This tube carries both bearings and the stator of a small fan motor. Measure heights from the fan's outlet face.

Two ball bearings, 9 mm outside and 4 mm wide, have their lower faces at 3.3 and 22.1 mm. Their outer rings are 7.4 mm inside. Preload and thrust push the lower bearing up and the upper one down, with up to 7 N, and a shock adds 16 N. The bearings are bonded in.

A stator stack with a 12 mm bore is slid on from above and bonded; it must rest at 18 mm. Below it, a 14.4 mm bore surrounds the tube. A plastic base is moulded round the tube from 3.3 to 9.5 mm and must take 0.1 N·m from it. The rotor's boss turns above 29.5 mm.

Air reaches 50 °C. Quantity: 200,000 a year.

Both seats and the stack's diameter must be true to one axis, so I turn the tube from free-cutting brass, C360.

The seats are 9.03 mm, which leaves room for retaining compound. Between them the bore narrows to 7.8 mm. The two shoulders touch only the outer rings and carry the preload, so the adhesive doesn't have to.

Outside, 11.95 mm gives the stack 0.05 mm of play. A press fit there could squeeze the upper seat, whose wall is 1.46 mm. The foot is 14 mm across and forms the stack's shoulder at 18 mm.

A knurl on the foot takes the torque: 0.1 N·m at 7 mm radius is 14 N. A groove 1.6 mm wide, down to 12.6 mm diameter, locks the tube along its axis. Chamfers of 0.3 mm lead the bearings and stack in. The tube ends at 28.5 mm, 1 mm below the rotor's boss.

CAD program (OpenSCAD, mm):

```openscad
// Bearing tube.

$fn = 96;

BEARING_D = 9;
BEARING_W = 4;
BEARING_Z = [3.3, 22.1];
CHAMFER = 0.3;
TUBE_Z = BEARING_Z[0];
TUBE_TOP = 28.5;
TUBE_D = 11.95;
TUBE_FOOT_D = 14;
TUBE_BORE = 7.8;
TUBE_GROOVE_Z = 6;
TUBE_GROOVE_W = 1.6;
TUBE_GROOVE_D = 12.6;
SEAT_D = BEARING_D + 0.03;  // room for retaining compound
STACK_Z = 18;
EPS = 0.01;

// The foot is knurled and grooved to hold in the base; the stack sits on its shoulder. The knurl is drawn smooth
module tube_outside() {
    rotate_extrude()
        polygon([
            [0, TUBE_Z],
            [TUBE_FOOT_D / 2, TUBE_Z],
            [TUBE_FOOT_D / 2, TUBE_GROOVE_Z],
            [TUBE_GROOVE_D / 2, TUBE_GROOVE_Z],
            [TUBE_GROOVE_D / 2, TUBE_GROOVE_Z + TUBE_GROOVE_W],
            [TUBE_FOOT_D / 2, TUBE_GROOVE_Z + TUBE_GROOVE_W],
            [TUBE_FOOT_D / 2, STACK_Z],
            [TUBE_D / 2, STACK_Z],
            [TUBE_D / 2, TUBE_TOP - CHAMFER],
            [TUBE_D / 2 - CHAMFER, TUBE_TOP],
            [0, TUBE_TOP],
        ]);
}

module bore() {
    seat = SEAT_D / 2;
    lower = BEARING_Z[0] + BEARING_W;
    upper = BEARING_Z[1];

    rotate_extrude()
        polygon([
            [0, TUBE_Z - EPS],
            [seat + CHAMFER, TUBE_Z - EPS],
            [seat + CHAMFER, TUBE_Z],
            [seat, TUBE_Z + CHAMFER],
            [seat, lower],
            [TUBE_BORE / 2, lower],
            [TUBE_BORE / 2, upper],
            [seat, upper],
            [seat, TUBE_TOP - CHAMFER],
            [seat + CHAMFER, TUBE_TOP],
            [seat + CHAMFER, TUBE_TOP + EPS],
            [0, TUBE_TOP + EPS],
        ]);
}

difference() {
    tube_outside();
    bore();
}
```
